On a bench machine that wraps battery cells, a heavy film roll turns on a shaft between two of these supports. Heights count from the base's top, distances across from the machine's middle.

- The shaft's axis is 218 mm up. Its journals are 19.84 mm across and run from 189.5 mm, where a shoulder ends, to 206 mm. End play is 0.5 mm a side.
- Roll, cones and shaft weigh up to 58 kg, and are lowered in and lifted out together from above.
- The shaft turns slowly, without grease, with friction of about 0.15 at most.
- An M6 x 22 mm spring plunger pushes each journal sideways at axis height with up to 37 N. Its inner end stands 1.3 mm off the journal, and its outer 8 mm may carry a knob.
- The base has M6 threads 31.5 mm either side of the axis, 197.5 mm across, for screws with 12 mm washers.
- Make 120 a year.

Each post carries 58 × 9.81 / 2 = 285 N and must let the loaded shaft lift straight out. The seat is therefore a 20 mm slot, open at the top and round at the bottom. Its sides rise 10 mm above the axis, so one backs the journal against the plunger's 37 N.

The post is an inverted T, milled from 6061-T6. At 15 mm thick it uses most of the journal's length, and the pressure is 285 / (19.84 × 15) = 1.0 MPa. It is hard anodised, and the seat then gets a bonded PTFE film in place of grease. The 0.16 mm of play as milled leaves room for both coats. The film wears and must be renewed.

The column is 45 mm wide, which leaves 12.5 mm beside the seat. One side is tapped M6 right through, and 10.7 mm of the plunger stays outside for its knob.

The foot is 80 mm long, with two 6.6 mm holes. Its 2.5 mm root radii stop 0.5 mm short of the washers.

The part in build123d (millimetres):

```python
"""Unwind post: y is up from the base's top, x counts from the shaft's axis, and z runs through the thickness from one face."""

from types import SimpleNamespace as Sizes
from build123d import *

CLEAR = {2: 2.4, 3: 3.4, 4: 4.5, 5: 5.5, 6: 6.6}
ROOT_R = 2.5  # inside corners between column and foot
UNWIND = Sizes(x=391, axis=218, h=228, w=45, t=15, foot=80, foot_h=15, corner=4, span=63, screw=6)
SEAT_D = 20
DRAG_KNOB = Sizes(d=32, h=16, hub=14, thread=6)
SIDES = (-1, 1)
UNDER = (Align.CENTER, Align.CENTER, Align.MAX)


def facing(normal, points):
    """Places on a face that looks along the normal."""
    return Locations(*[Plane(origin=Vector(p), z_dir=normal).location for p in points])


def blind(d, depth):
    Cylinder(d / 2, depth, align=UNDER, mode=Mode.SUBTRACT)


def post(p):
    """An inverted T with a screw hole in each toe."""
    with BuildPart() as tee:
        with BuildSketch() as outline:
            Rectangle(p.foot, p.foot_h, align=(Align.CENTER, Align.MIN))
            Rectangle(p.w, p.h, align=(Align.CENTER, Align.MIN))
            chamfer(outline.vertices().group_by(Axis.Y)[-1], p.corner)
            fillet(outline.vertices().sort_by_distance((0, p.foot_h))[:2], ROOT_R)
        extrude(amount=p.t)
        with facing((0, -1, 0), toe_holes(p)):
            Hole(CLEAR[p.screw] / 2)
    return tee.part


def toe_holes(p):
    return [(e * p.span / 2, 0, p.t / 2) for e in SIDES]


with BuildPart() as unwind:
    add(post(UNWIND))
    with BuildSketch():  # the open seat
        SlotCenterPoint((0, UNWIND.h), (0, UNWIND.axis), SEAT_D)
    extrude(amount=UNWIND.t, mode=Mode.SUBTRACT)
    with facing((-1, 0, 0), [(-UNWIND.w / 2, UNWIND.axis, UNWIND.t / 2)]):
        blind(DRAG_KNOB.thread, UNWIND.w / 2)

result = unwind.part
```
